Our vacuum valves leave the shop degreased and bagged, with two open stainless steel KF16 flanges each. Each flange needs a cover that keeps dirt out and protects the sealing face until the valve is fitted. At 3,000 valves a year that makes 6,000 covers.

Measured from the flange's face, the rim is 30 mm across and 3 mm thick at its edge. Behind that, its back slopes at 15° down to a 20 mm tube. The face has a recess 17.2 mm wide and 2.5 mm deep round the port, and neither recess nor face may be scratched.

On one port the valve's plastic box stands 7.5 mm behind the flange's face, so stay within 7 mm there. In front and around the rim there is free space.

The cover goes on and comes off by hand, without tools, and must stay on when the valve is handled or shaken in its bag. It sees no pressure and no baking.

A soft cap that snaps over the rim needs no second piece and can't scratch a steel sealing face. LDPE is soft enough for both, and 6,000 a year can carry a simple injection mould.

The cap is a shallow cup, 32 mm across and 6 mm high, with a 1 mm top and a skirt just over 0.9 mm thick. The top lies flat on the flange's face and bridges the recess without entering it. The skirt ends 5 mm behind the face, 2.5 mm short of the box.

A bead inside the skirt narrows it to 29.2 mm just behind the rim. To pass the 30 mm rim it stretches by 0.8/29.2 = 2.7%, which a thin LDPE skirt takes by hand. The mouth flares to 30.2 mm to start the cap on the rim, and the bead's inner side slopes so that the cap pulls off again.

The same slope lets the bead strip off the mould's core, so the mould needs no slides. The skirt has about 1° of draft, and the gate is in the middle of the top.

The model, in build123d:

```python
"""Shipping cap, drawn mouth up: z = 0 is the outside of its top, and the flange's face lies at z = 1."""

from build123d import *

KF_D = 30
KF_RIM = 3
DUST_D, DUST_H, DUST_WALL, DUST_ROUND = 32, 6, 1, 0.8
BEAD, BEAD_START = 0.4, DUST_WALL + KF_RIM


def half_section(*points):
    with BuildSketch(Plane.XZ) as section:
        Polygon(*points, align=None)
    return section.sketch


r = KF_D / 2
with BuildPart() as cap:
    revolve(half_section((0, 0), (DUST_D / 2 - 0.1, 0), (DUST_D / 2, DUST_H), (r + 0.1, DUST_H),
                         (r - BEAD, BEAD_START + 2 * BEAD), (r - BEAD, BEAD_START + BEAD), (r + 0.05, BEAD_START), (r, DUST_WALL), (0, DUST_WALL)))
    fillet(cap.edges().filter_by(GeomType.CIRCLE).group_by(Axis.Z)[0], DUST_ROUND)

result = cap.part
```
